This lid closes the electronics room of a robotic mower and carries its controls. Millimetres: x from the centre line, y rearward from the wheel axle, z above the lawn.
- Tub rim at z 150, with a sealing cord to be pressed flat. Its screw bosses (4.2) stand at x ±77.5, y 106; ±128, 51.5; ±152.5, −52, −150 and −245; ±148.5, −369; ±30, −383.5.
- Height dial: 10.9 shaft at (0, −205), whose gear must meet another below as the lid goes on; that one must be kept from rising. It is a ring about (0, −169), its top at z 192 and its plain rim at radius 56 to 58.6; the teeth mesh over 7.4. Its scale plate, 94 x 111 x 2, lies with its top at z 210.
- Stop button: two 9.5 stems at (±16, −17), stroke 6, pressed with up to 24 N, often off centre.
- Display at y −102; keys at x ±10 and ±30, y −77.
- M16 sockets at (±62, −303); M12 vent at (116, −100).
- Two M3 rain electrodes at (±7, 26.5).
- Two boards hang inside on 2.2 screws: the display's at (±40, −115) and (±40, −72), its top at z 204.2; the lift sensor's at (24, 85) and (48, 85), its top at z 161.6, under a magnet that sits over the lid at (15, 85), z 172.5.
- Sun, rain, hose: IP45. 30,000 a year.

The lid lies in sun and rain and has many openings, so I mould it in ASA, which stands UV without paint. Walls are 3.5 mm.

Its flange presses the cord all round under 14 screws. A lip reaches 10 mm into the tub and centres the lid before the gears meet. The controls stand on a raised console 176 mm wide. The dial's deck is level at 210, then rises by 6.3 degrees so the display faces a user standing at the nose.

Sunk decks hold water, so one channel drains the dial's seat to the front and two drain the stop button's pocket to the back. The dial shaft runs in a long boss with an O-ring seat on top. Each stop stem has about 36 mm of guide, because an off-centre push would jam a short one, and an O-ring seat at its mouth. A web between the guides ends the button's stroke. Two ribs under the deck keep the gear below from rising.

CAD program (build123d, mm):

```python
"""Lid."""

from functools import cache
from math import atan2, degrees, radians, tan
from build123d import *

CUT_OUT = Mode.SUBTRACT
PILOT = {2.2: 1.7, 2.9: 2.3, 3.5: 2.8, 4.2: 3.3, 4.8: 3.8, 6.3: 4.8}  # cored holes for thread-forming screws
CLEAR = {2.2: 2.4, 2.9: 3.2, 3: 3.4, 3.5: 3.9, 4: 4.5, 4.2: 4.6, 4.8: 5.3, 6.3: 6.8}


def both(points):
    """The points of the left side and their mirror images."""
    return [(side * p[0], *p[1:]) for p in points for side in (1, -1)]


def whole(half):
    """An outline from its left half."""
    return [*half, *((-p[0], *p[1:]) for p in half[::-1] if p[0])]


def outline(points, radius=0, grow=0):
    """A flat face with round corners; a third number gives a corner its own radius."""
    with BuildSketch(mode=Mode.PRIVATE) as sketch:
        Polygon(*[p[:2] for p in points], align=None)
        for p in points:
            if r := p[2] if len(p) > 2 else radius:
                fillet(sketch.vertices().sort_by_distance((p[0], p[1], 0))[0], r)
        if grow:
            offset(amount=grow, kind=Kind.INTERSECTION)
    return sketch.face()


def oblong(x, y0, y1, radius=0):
    """A rectangle that reaches x to each side."""
    return outline(whole([(x, y0), (x, y1)]), radius)


def slab(face, root, tip, draft=0.5, plane=Plane.XY):
    """The face laid at the height root and drawn to the height tip, narrowing by the draft."""
    face = plane.offset(root) * (face if (face.normal_at().Z > 0) == (tip > root) else -face)
    way = plane.z_dir * (tip - root)
    return Solid.extrude_taper(face, way, draft) if draft else Solid.extrude(face, way)


def pin(d, root, tip, draft=0.6):
    """A round boss or cored hole, d across at its tip and wider toward its root."""
    way = Plane((0, 0, tip), z_dir=(0, 0, 1 if root > tip else -1), x_dir=(1, 0, 0))
    length = abs(root - tip)
    return Solid.make_cone(d / 2, d / 2 + length * tan(radians(draft)), length, way) if draft else Solid.make_cylinder(d / 2, length, way)


def solid(shape):
    return max(shape.solids(), key=lambda s: s.volume)


def paired(solids):
    return [*solids, *(s.mirror(Plane.YZ) for s in solids)]


SIDE = Plane.YZ                                       # sketches in (y, z), drawn along x
TAIL_MAGNET_AT = (15, 85, 172.5)
WALL = 3.5
RIM_Z = 150
TUB_HALF = 141
NECK_HALF = 66
SHOULDER_Y = 40
TAIL_Y = 126
NOSE_Y = -372
TUB_PLAN = whole([(NECK_HALF, TAIL_Y, 10), (NECK_HALF, SHOULDER_Y, 9), (TUB_HALF, SHOULDER_Y, 7.5), (TUB_HALF, -268, 20), (166, -293, 15), (166, -346, 15), (120, NOSE_Y, 20)])
FLANGE_W = 7.2
LID_EARS = [(77.5, 106, 0), (128, 51.5, 90), (152.5, -52, 0), (152.5, -150, 0), (152.5, -245, 0), (148.5, -369, -60), (30, -383.5, -90)]  # x, y, the way the ear points
DIAL_Y, MODULE, PINION_TEETH, RING_TEETH = -205, 1.5, 24, 72
DECK_Y = DIAL_Y + MODULE * (RING_TEETH - PINION_TEETH) / 2
BOARD_T = 1.6
RIB = 2.4


@cache
def tub_plan(grow=0.0):
    return outline(TUB_PLAN, grow=grow)


def ear_places():
    return [Pos(side * x, y) * Rot(0, 0, a if side > 0 else 180 - a) for x, y, a in LID_EARS for side in (1, -1)]


def ear():
    return outline([(-7, -4.6, 0), (4.6, -4.6), (4.6, 4.6), (-7, 4.6, 0)], 4.5)


def rib(a, b, root, tip):
    """A straight rib between two points of the plan."""
    way = Vector(*b) - Vector(*a)
    return Pos(*a) * Rot(0, 0, degrees(atan2(way.Y, way.X))) * slab(outline([(0, -RIB / 2), (way.length, -RIB / 2), (way.length, RIB / 2), (0, RIB / 2)]), root, tip)


LID_Z, LID_WALL, LID_LIP = 168, 3.5, 10
CONSOLE, CONSOLE_TOP = (88, -288, 39), [(-300, 212.5), (-146, 214), (-58, 223), (50, 223)]
DECK_Z, RAMP_Y, RAMP = 210, -146, 6.3  # the control deck is level round the dial and rises toward the keypad
DECK_PLAN = whole([(50, -57), (57, -272)])
PLATE, PLATE_T = (47, -261, -150), 2
PLATE_SCREWS = [(0, 13), (0, -13)]
DETENT_R = 19
BALL_D = 5
DETENT_FLOOR_Z = 200
DETENT_TOP_Z = 213.9
DETENTS = both([(DETENT_R, 0)])
SHAFT_D, GEAR_Z, GEAR_H = 11, 184, 8
KEYS = [(x, -77) for x in (-30, -10, 10, 30)]
WINDOW = (36, -111, -92)
DISPLAY_Z, DISPLAY_SCREWS = 202.6, both([(40, -115), (40, -72)])
STOP_Y = -17
STOP_GUIDE_X = 16
STOP_TRAVEL = 6
STOP_FOOT_Z = 223
SLEEVE_Z = (194, 232)
STOP_GUIDES, STOP_STEM_D, GLAND_D, GLAND_DEPTH = both([(STOP_GUIDE_X, STOP_Y)]), 9.5, 12.8, 1.9
STEM_DRAFT = 0.55  # of the stems and their guides alike
STOP_FOOT = whole([(28, 16, 6), (39, 3, 8), (41, -46, 2)])
STOP_FLOOR_Z = STOP_FOOT_Z - STOP_TRAVEL - 4  # room for dirt under the pressed button
STOP_DRAIN_X, DRAIN_HALF = 26, 5
LID_RIBS = [((96, -296), (96, 35)), *(((96, y), (TUB_HALF - 4.6, y)) for y in (-255, -200, -145, -55))]
RAIN_PINS = both([(7, 26.5)])
SOCKETS, SOCKET_THREAD, VENT_AT = both([(62, -303)]), 16, (116, -100)  # for the charging leads and for the shell's cable
LIFT_Z, LIFT_SCREWS = 160, [(x, TAIL_MAGNET_AT[1]) for x in (24, 48)]


def console(inset=0.0):
    block = slab(oblong(CONSOLE[0] - inset, CONSOLE[1] + inset, CONSOLE[2] - inset, 25 - inset), LID_Z - 8, 230, 3)
    return solid(block & slab(outline([(-300, 150), *((y, z - inset) for y, z in CONSOLE_TOP), (50, 150)]), -90, 90, 0, SIDE))


def deck_hollows(grow=0.0):
    """The sunk control deck, the seat of the scale plate, the pocket of the stop button, and the channels that drain them through the console's front and back."""
    floor = [(-290, DECK_Z - grow), (RAMP_Y, DECK_Z - grow), (RAMP_Y + 100, DECK_Z - grow + 100 * tan(radians(RAMP))), (RAMP_Y + 100, 230), (-290, 230)]
    deck = slab(outline(DECK_PLAN, 17, grow), 226, 204, 20) & slab(outline(floor), -70, 70, 0, SIDE)
    seat = slab(oblong(PLATE[0] + 0.4 + grow, PLATE[1] - 0.4 - grow, PLATE[2] + 0.4 + grow, 13.4 + grow), DECK_Z + 1, DECK_Z - PLATE_T - grow, 2)
    front = slab(oblong(DRAIN_HALF + grow, CONSOLE[1] - 5, PLATE[1] + 6 + grow), 226, DECK_Z - PLATE_T - 0.5 - grow, 2)
    back = Pos(STOP_DRAIN_X, 0) * slab(oblong(DRAIN_HALF + grow, -grow, CONSOLE[2] + 5), 226, STOP_FLOOR_Z - 0.5 - grow, 2)
    return [solid(deck), seat, slab(outline(STOP_FOOT, grow=1.2 + grow), 226, STOP_FLOOR_Z - grow, 2), front, *paired([back])]


seat = DECK_Z - PLATE_T
with BuildPart() as part:
    add(slab(tub_plan(FLANGE_W), RIM_Z, RIM_Z + LID_WALL, 0.6))
    add(slab(tub_plan(-2.5), RIM_Z, LID_Z, 2))
    add(slab(tub_plan(-WALL - 0.3), RIM_Z, RIM_Z - LID_LIP, 2))  # the lip centres it in the tub before the height gears meet
    add(console())
    with Locations(*ear_places()):
        add(slab(ear(), RIM_Z, RIM_Z + LID_WALL, 1))
        add(pin(CLEAR[4.2], RIM_Z + 5, RIM_Z - 1), mode=CUT_OUT)
    add(deck_hollows(), mode=CUT_OUT)
    add(slab(tub_plan(-2.3 - LID_WALL), RIM_Z - LID_LIP, LID_Z - LID_WALL, 2), mode=CUT_OUT)
    add(solid(console(LID_WALL) - deck_hollows(LID_WALL)), mode=CUT_OUT)
    add(paired([rib(a, b, LID_Z - LID_WALL + 1, RIM_Z + 4 + (k > 0)) for k, (a, b) in enumerate(LID_RIBS)]))
    # the dial's bearing with its O-ring, the screws of the scale plate and the pockets of the two detents
    with Locations((0, DIAL_Y)):
        add(pin(17.2, seat - 1, GEAR_Z + GEAR_H + 0.8))
        add([pin(SHAFT_D + 0.3, GEAR_Z, seat), pin(14.2, seat + 1, seat - 2.4, 0)], mode=CUT_OUT)
        with Locations(*PLATE_SCREWS):
            add(pin(5.6, seat - 1, seat - 10))
            add(pin(PILOT[2.9], seat + 1, seat - 8.4), mode=CUT_OUT)
        with Locations(*DETENTS):
            add([pin(8.6, seat - 1, DETENT_TOP_Z), pin(8.6, seat - 1, DETENT_FLOOR_Z - 2)])
            add(pin(BALL_D + 0.1, DETENT_TOP_Z + 1, DETENT_FLOOR_Z), mode=CUT_OUT)
    # two ribs keep the ring gear down
    with Locations(*both([(44, DECK_Y + 37)])):
        add(slab(oblong(1.3, -3, 3, 1), DECK_Z - 0.5, GEAR_Z + GEAR_H + 0.4))
    # display and keys
    for x, y in DISPLAY_SCREWS:
        top = DECK_Z + (y - RAMP_Y) * tan(radians(RAMP))
        with Locations((x, y)):
            add(pin(5, top - 1.5, DISPLAY_Z + BOARD_T))
            add(pin(PILOT[2.2], DISPLAY_Z, DISPLAY_Z + 8.4), mode=CUT_OUT)
    add(slab(oblong(WINDOW[0] - 8, WINDOW[1] + 2, WINDOW[2] - 2, 1.5), 220, 208), mode=CUT_OUT)
    with Locations(*KEYS):
        add(pin(14, 222, 211), mode=CUT_OUT)
    # guides of the stop button, each with a seat for an O-ring 10 x 1.5; the button ends its stroke on the web between them
    add(rib(*STOP_GUIDES, STOP_FLOOR_Z - 1, SLEEVE_Z[1]))
    with Locations(*STOP_GUIDES):
        add([pin(GLAND_D + 4, STOP_FLOOR_Z - 1, SLEEVE_Z[1]), pin(STOP_STEM_D + 4.4, STOP_FLOOR_Z - 1, SLEEVE_Z[0])])
        add([pin(STOP_STEM_D + 0.35, SLEEVE_Z[1] + 1, SLEEVE_Z[0], STEM_DRAFT), pin(GLAND_D, SLEEVE_Z[1] + 1, SLEEVE_Z[1] - GLAND_DEPTH, 0)], mode=CUT_OUT)
    with Locations(*LIFT_SCREWS):
        add(pin(5, LID_Z - 1, LIFT_Z + BOARD_T))
        add(pin(PILOT[2.2], LIFT_Z, LID_Z - 1), mode=CUT_OUT)
    with Locations(*RAIN_PINS):
        add(pin(3.1, 226, 217, 0), mode=CUT_OUT)
    for points, thread in ((SOCKETS, SOCKET_THREAD), ([VENT_AT], 12)):
        with Locations(*points):
            add(pin(thread + 0.2, LID_Z + 1, LID_Z - 5), mode=CUT_OUT)

result = part.part
```
